This member runs across the frame of a remote-controlled slope mower and ties its two sides together under the electronics. Measure x from its middle.
- Its ends meet the inner faces of two steel side plates at x = ±269 mm.
- It passes through two 5 mm steel cheeks, whose inner faces are at x = ±143 mm.
- An electronics tray lies on top and a belly plate underneath, with 30 mm between them.
- M6 bolts at x = ±118 mm clamp tray and belly plate through the member. Each bolt runs in a steel sleeve, 12 mm outside and 30 mm long.
- A wheel pushed sideways on a slope bends it with 100 N m in the vertical plane.
- Wet grass and hosing down.
- 800 a year.

Tray and belly plate are 30 mm apart, so a 30 mm square tube fills the gap and gives both a flat seat. I take 30 × 30 × 2 in S235, which welds readily to the plates and cheeks. It is sawn to 538 mm, the full distance between the side plates.

Two vertical 12 mm holes at ±118 mm go through both walls and take the sleeves, which keep the bolts from crushing the tube. They also make the weakest section: the modulus drops from about 1,810 to 1,190 mm³. The 100 N m then gives 84 MPa, without counting the sleeves, and S235 takes that easily.

There is nothing else to machine. The cheeks are cut to suit the tube, so the tube itself needs no notches.

The model, in CadQuery:

```python
"""Cross tube."""

import cadquery as cq

SIDES = (-1, 1)
FRAME_X = 275
SIDE_T = 6
INNER_X = FRAME_X - SIDE_T
SLEEVE_D = 12
CROSS_YS = (85, 185)
CROSS_W = 30
CROSS_WALL = 2
TRAY_BOLTS = [(s * 118, y) for s in SIDES for y in CROSS_YS]


def drill(body, places, d, deep=12):
    """Holes through sheet, square to each place."""
    return body.cut(cq.Workplane("XY").pushPoints(places).circle(d / 2).extrude(deep / 2, both=True))


def make_cross_tube():
    bore_w = CROSS_W - 2 * CROSS_WALL
    bore = cq.Workplane("XY").box(2 * INNER_X, bore_w, bore_w).edges("|X").fillet(CROSS_WALL)
    tube = (
        cq.Workplane("XY")
        .box(2 * INNER_X, CROSS_W, CROSS_W)
        .edges("|X")
        .fillet(2 * CROSS_WALL)
        .cut(bore)
    )
    return drill(tube, [(x, 0) for x, y in TRAY_BOLTS if y == CROSS_YS[0]], SLEEVE_D, 2 * CROSS_W)


result = make_cross_tube()
```
